- Outer half of a drone arm's folding joint; 6,000 a year.
- Datum: the inner half's flange face on the arm's axis; x outward, y to the pivot, z up.
- Pivot: 6 mm upright bush at x = -4, y = 35, with 29.7 mm free height. Fold 0 to 115 degrees towards +y.
- The inner half's slot starts at x = -6.3. Its stop face lies at 181 degrees about the pivot.
- Its half-round tongue fills the -y side to x = 30, radius 15.1 to 20.
- A lock sleeve screws onto the tongue. It has a 36.8 mm bore, widened to 40.8 mm from its mouth to x = 15; the mouth is at x = 4 when tight, and the sleeve needs over 1 mm of take-up. It pulls inward on a 45 degree cone, radius 15.8 at x = 54.
- Arm tube: 30 mm outside, 1.2 wall, from x = 1. A 7 mm cable runs through.
- Rotor at x = 318: 115 N up when locked; 50 N sideways against either stop when unlocked.
- Outdoors, wet.

Locked, the sleeve carries the arm; unlocked, everything hangs on what joins pivot and tube. That web must fit between the slot at x = -6.3 and the sleeve's mouth at 4. I run it from -5.8 to 2.2: 8 mm thick, with 1.8 mm left for take-up.

50 N at 324 mm is 16 N m. The web is 29.7 mm wide, and two 3.6 mm core pins keep its middle from being too thick to mould. Its modulus is 288 mm³, so it sees 56 MPa, and more in the R2 and R0.8 rounds. Moist PA6-GF30 takes that with little to spare, so it needs a test.

The shell is half-round beside the tongue and closes to a ring from x = 30, which bears on the tongue's end. Its edges lean 3 degrees, so the mould's halves shut cleanly. The tube's seat is bored to 30.1 mm, and two 3 mm pins at x = 42 fix its angle. A bell mouth guides the cable, and a heel on the knuckle ends the fold.

The model, in FreeCAD:

```python
"""Outer hinge."""

import math
import FreeCAD as App
import Part
from FreeCAD import Vector

DRAFT = 0.6
SHUT_OFF = 3  # the least lean at which a mould's halves meet
SLOPE = math.tan(math.radians(DRAFT))
HINGE_R = 356
PIVOT = (-4, 35)  # from the flange's face
BUSH_D, BUSH_L, BUSH_PLAY = 6, 33, 0.1  # the pivot bolt clamps the bush between the inner half's cheeks, and the knuckle turns on it
DRAG_SET = 1.65
HEEL = 66
LUG_R = 11
KNUCKLE_R = 7.5
KNUCKLE_HALF = BUSH_L / 2 - DRAG_SET
WEB_BACK, WEB_FRONT, WEB_FOOT = -5.8, 2.2, 10  # the web from knuckle to half shell alone carries an unlocked arm, and a hand's push against its stops
WEB_ROOT, WEB_ROUND = 2, 0.8  # its round onto the shell passes under the sleeve's mouth, and those behind it clear the clevis
WEB_CORES, WEB_CORE_D, WEB_CORE_Z = [(-2, 17.5), (-2, 25.5)], 3.6, KNUCKLE_HALF + 1  # tapered pins core the web's middle, under the inner half's cheeks
TONGUE_L, OUTER_HINGE_L, SHELL_D, SEAT_CONE = 30, 54, 36.7, 2
SHELL_EDGE = 0.4
TUBE_D = 30
TUBE_FROM = 357
TUBE_PIN_X = 42
TUBE_PIN_HOLE = 2.98


def sin(degrees):
    return math.sin(math.radians(degrees))


def cos(degrees):
    return math.cos(math.radians(degrees))


def polar(r, degrees, centre=(0, 0)):
    return centre[0] + r * cos(degrees), centre[1] + r * sin(degrees)


def polyline(*points):
    """The straight edges through these (x, y)."""
    return [Part.makeLine(Vector(*a, 0), Vector(*b, 0)) for a, b in zip(points, points[1:])]


def radius_arc(start, end, radius):
    """The shorter arc, which bulges to the left of its way, or to the right if the radius is negative."""
    a, b = Vector(*start, 0), Vector(*end, 0)
    half = (b - a) * 0.5
    sagitta = abs(radius) - math.sqrt(radius ** 2 - half.Length ** 2)
    left = Vector(-half.y, half.x, 0) * (1 / half.Length)
    return Part.Arc(a, a + half + left * math.copysign(sagitta, radius), b).toShape()


def outline(edges):
    return Part.Face(Part.Wire(edges))


def extruded(edges, half):
    """A prism along Z that goes this far each way."""
    return outline(edges).translated(Vector(0, 0, -half)).extrude(Vector(0, 0, 2 * half))


def turned_x(edges):
    """Revolves (x, radius) about X, with the seam on the tongue's side."""
    solid = outline(edges).revolve(Vector(0, 0, 0), Vector(1, 0, 0), 360)
    return solid.rotated(Vector(0, 0, 0), Vector(1, 0, 0), 180)


def hole(d, x, y):
    """A straight hole along Z, right through."""
    return Part.makeCylinder(d / 2, 60, Vector(x, y, -30))


SHELL_R = lambda x: SHELL_D / 2 - x * SLOPE
TUBE_START = TUBE_FROM - HINGE_R
TUBE_SEAT_D = TUBE_D + 0.1
TUBE_CORE_R = lambda x: TUBE_SEAT_D / 2 - 0.1 - (OUTER_HINGE_L - x) * SLOPE  # as moulded, before the seat is bored
BELL_MOUTH_R, PIVOT_CORE_D = 12.5, BUSH_D - 0.6


def tongue_room(far=30, behind=5):
    """What the half shell leaves free for the tongue."""
    lean = math.tan(math.radians(SHUT_OFF))
    return extruded(polyline(
        (-behind, -far),
        (TONGUE_L, -far),
        (TONGUE_L, SHELL_EDGE - TONGUE_L * lean),
        (-behind, SHELL_EDGE + behind * lean),
        (-behind, -far),
    ), far)


def make_outer_hinge(machined=True):
    """A half shell that lies against the tongue, a ring with the sleeve's cone, and the knuckle with its heel, which ends the fold."""
    (px, py), end, sunk = PIVOT, OUTER_HINGE_L, WEB_FOOT - 2 * WEB_ROUND
    front = (WEB_FRONT, py - math.sqrt(KNUCKLE_R ** 2 - (WEB_FRONT - px) ** 2))  # where the web's front meets the knuckle

    # the cheeks narrow both ways from the flange's face
    cheeks = Part.Face(Part.makePolygon([Vector(x, 0, z) for x, z in (
        (-15, -KNUCKLE_HALF + 15 * SLOPE),
        (0, -KNUCKLE_HALF),
        (10, -KNUCKLE_HALF + 10 * SLOPE),
        (10, KNUCKLE_HALF - 10 * SLOPE),
        (0, KNUCKLE_HALF),
        (-15, KNUCKLE_HALF - 15 * SLOPE),
        (-15, -KNUCKLE_HALF + 15 * SLOPE),
    )])).extrude(Vector(0, 60, 0))

    # the round between the knuckle and the web's back
    round_x = WEB_BACK - WEB_ROUND
    round_y = py - math.sqrt((KNUCKLE_R + WEB_ROUND) ** 2 - (round_x - px) ** 2)
    share = KNUCKLE_R / (KNUCKLE_R + WEB_ROUND)
    round_top = (px + (round_x - px) * share, py + (round_y - py) * share)
    round_end = (WEB_BACK, round_y)

    plan = [radius_arc(round_top, round_end, WEB_ROUND)]
    plan += polyline(round_end, (WEB_BACK, WEB_FOOT), (-WEB_ROUND, WEB_FOOT))
    plan += [radius_arc((-WEB_ROUND, WEB_FOOT), (0, WEB_FOOT - WEB_ROUND), WEB_ROUND)]
    plan += polyline((0, WEB_FOOT - WEB_ROUND), (0, sunk), (WEB_FRONT, sunk), front)
    plan += [radius_arc(front, polar(KNUCKLE_R, 25, PIVOT), -KNUCKLE_R)]
    plan += polyline(
        polar(KNUCKLE_R, 25, PIVOT),
        polar(LUG_R, HEEL - 16, PIVOT),
        polar(LUG_R, HEEL, PIVOT),
        polar(KNUCKLE_R + 0.65, HEEL, PIVOT),
        polar(KNUCKLE_R, 92, PIVOT),
    )
    plan += [radius_arc(polar(KNUCKLE_R, 92, PIVOT), round_top, -KNUCKLE_R)]
    knuckle = extruded(plan, KNUCKLE_HALF + 1).common(cheeks)

    hinge = turned_x(polyline(
        (0, 0),
        (end, 0),
        (end, SHELL_R(end) - SEAT_CONE),
        (end - SEAT_CONE, SHELL_R(end - SEAT_CONE)),
        (0, SHELL_R(0)),
        (0, 0),
    ))
    hinge = hinge.fuse(knuckle).removeSplitter()
    root = [e for e in hinge.Edges if abs(e.CenterOfMass.x - WEB_FRONT) < 0.1 and e.CenterOfMass.y < SHELL_R(0)]
    hinge = hinge.makeFillet(WEB_ROOT, root)

    shoulder_r = TUBE_CORE_R(TUBE_START)
    shoulder = turned_x(polyline(
        (TUBE_START - 4, 0),
        (TUBE_START, 0),
        (TUBE_START, shoulder_r),
        (TUBE_START - 4, shoulder_r - 4 * math.tan(math.radians(2))),
        (TUBE_START - 4, 0),
    ))  # the tube's shoulder
    hinge = hinge.fuse(shoulder).removeSplitter()
    hinge = hinge.cut(tongue_room())

    # a bell mouth keeps the cable off the tube's edge on the inside of the fold
    lip = (WEB_BACK - 1, BELL_MOUTH_R + 4)
    seat = [(x, TUBE_SEAT_D / 2 if machined else TUBE_CORE_R(x)) for x in (TUBE_START, end)]
    bore = [radius_arc(lip, (0, BELL_MOUTH_R), -8)]
    bore += polyline((0, BELL_MOUTH_R), (TUBE_START, BELL_MOUTH_R + 1), *seat, (end, 0), (lip[0], 0), lip)
    hinge = hinge.cut(turned_x(bore))

    for x, y in WEB_CORES:
        far = WEB_CORE_D / 2 - 2 * WEB_CORE_Z * SLOPE
        hinge = hinge.cut(Part.makeCone(far, WEB_CORE_D / 2, 2 * WEB_CORE_Z, Vector(x, y, -WEB_CORE_Z)))
    hinge = hinge.cut(hole(BUSH_D + BUSH_PLAY if machined else PIVOT_CORE_D, px, py))
    if machined:
        hinge = hinge.cut(hole(TUBE_PIN_HOLE, TUBE_PIN_X, 0))
    return hinge.removeSplitter()


result = make_outer_hinge()
Part.show(result)
```
